Four coupled nylon rotors switch the poles of a fuse switch, and this mitre wheel turns the first of them by 50°. Distances run to the right from the point where its axis crosses the pinion's: the pinion has 12 teeth of module 2.5 and 25° pressure angle, and in OFF turns a tooth space toward the wheel; a carrier has a shoulder at 9.5 mm and a 10 mm trunnion up to 15.3 mm; the case wall, from 17.5 to 19 mm, has a 25.3 mm hole; the rotor has two dogs of 90°, at front and rear in OFF, which start at 15.7 mm and lie between 6.5 and 10 mm radius, in a journal hollowed out to 22.5 mm with its floor at 22.6 mm. We need 20,000 a year, for a hardest strike estimated at 25 N m.

The wheel has to join gear, bearing and coupling at a thin box wall. Twelve teeth match the pinion, so both turn 50°.

A 25 mm journal runs in the wall, but only over 1.4 mm. A second bearing, a bore on the carrier's trunnion, keeps the wheel from tilting. Behind the teeth, the 30.6 mm flange overlaps the wall's hole by about 2.6 mm all round and takes the gear's outward thrust.

The two dogs are 90° wide and fill the gaps between the rotor's. They start at the floor of a 3.4 mm recess, so that the couplings overlap by 6.6 mm although the dogs stand only 3.3 mm out of the wall. At 25 N m each carries 25,000 / (2 × 8.25) = 1.5 kN, or 66 MPa on the nylon; a shallower overlap would raise that. The dogs run into the recess's rim, which ties their roots.

Zinc die casting forms teeth and dogs together, with draft; their life under the strike is to be tested.

The model, in build123d:

```python
"""Output wheel. Runs in the case's wall and on the carrier; its dogs fill the gaps of the first rotor's"""

from contextlib import contextmanager
from math import acos, asin, atan, cos, degrees, radians, sin, tan
from build123d import *

DRAFT = 0.5
OPEN = 45
DOG_IN = 6.5
DOG_OUT = 10
DOG_H = 3.3
SHAFT_X = -19
RIGHT = -SHAFT_X
MODULE, TEETH, TOE, HEEL, GEAR_BACK, GEAR_R, BACKLASH = 2.5, 12, 9.6, 15.9, 17.3, 15.3, 0.2  # mitre gears
WHEEL_JOURNAL = 12.5
TRUNNION_R = 5
CUT, KEEP = Mode.SUBTRACT, Mode.INTERSECT
at = Plane.XY.offset


@contextmanager
def drafted(start, end, angle=DRAFT, mode=Mode.ADD):
    """A sketch at height start, extruded up or down to end with draft, so that it narrows on the way."""
    with BuildSketch(at(start)) as sketch:
        yield
    way = Plane((0, 0, start), z_dir=(0, 0, end - start))
    prisms = [Solid.extrude(face, (0, 0, end - start)) for face in sketch.sketch.faces()]
    add([prism.draft([f for f in prism.faces() if abs(f.normal_at().Z) < 0.5], way, angle) for prism in prisms], mode=mode)


def polar(r, angle, across=0):
    c, s = cos(radians(angle)), sin(radians(angle))
    return r * c - across * s, r * s + across * c


def outline(*corners, mode=Mode.ADD):
    """A polygon of corners (x, y), or (x, y, radius) where they are round."""
    turn = sum(a[0] * b[1] - b[0] * a[1] for a, b in zip(corners, corners[1:] + corners[:1]))
    with BuildSketch() as shape:
        Polygon(*[c[:2] for c in corners[::1 if turn > 0 else -1]], align=None)
        for x, y, r in (c for c in corners if len(c) == 3):
            fillet(shape.vertices().sort_by_distance((x, y, 0))[0], r)
    add(shape.sketch, mode=mode)


def dogs(start, sweep, inner=DOG_IN, outer=DOG_OUT):
    """Two opposite jaws of a coupling."""
    with BuildSketch() as shape:
        with PolarLocations(0, 2, start):
            outline((0, 0), (30, 0), polar(30, sweep))
        Circle(outer, mode=KEEP)
        Circle(inner, mode=CUT)
    add(shape.sketch)


def mitre_gear():
    """Spherical involute teeth on a thin flange, about the apex of their cone."""
    cone, base = radians(45), asin(sin(radians(45)) * cos(radians(25)))
    length = MODULE * TEETH / 2 / sin(cone)
    roll = lambda d: degrees(acos(cos(d) / cos(base)) / sin(base) - acos(tan(base) / tan(d)))
    half = 90 / TEETH - degrees(BACKLASH / (2 * MODULE * TEETH))
    tip, root = cone + atan(0.85 * MODULE / length), cone - atan(1.1 * MODULE / length)
    flank = [(tan(root), half + roll(cone) + 0.4), (1, half), (tan(tip), half + roll(cone) - roll(tip))]
    with BuildPart() as gear:
        for h in (TOE, HEEL):
            with BuildSketch(at(h)):
                with BuildLine():
                    for k in range(TEETH):
                        a = 360 * k / TEETH
                        up, down = [[polar(h * r, a + s * w) for r, w in flank] for s in (-1, 1)]
                        ThreePointArc(*up)
                        Line(up[2], down[2])
                        ThreePointArc(*down)
                        Line(down[0], polar(h * flank[0][0], a + 360 / TEETH - flank[0][1]))
                make_face()
        loft(ruled=True)
        with drafted(HEEL, 0, 2, mode=KEEP):
            Circle(GEAR_R - 0.2)
        with BuildSketch(at(HEEL)):
            Circle(GEAR_R)
        extrude(amount=GEAR_BACK - HEEL)
    return gear.part


floor = RIGHT - DOG_H - 0.2
with BuildPart() as wheel:
    add(mitre_gear())
    with drafted(GEAR_BACK, RIGHT - 0.1):
        Circle(WHEEL_JOURNAL)
    with drafted(RIGHT, floor, 2, mode=CUT):
        Circle(DOG_OUT + 0.4)
    with drafted(floor, DOG_H + RIGHT):
        dogs(OPEN, 90, DOG_IN, DOG_OUT + 0.8)
    with drafted(floor, TOE, mode=CUT):
        Circle(TRUNNION_R + 0.12)

result = wheel.part
```
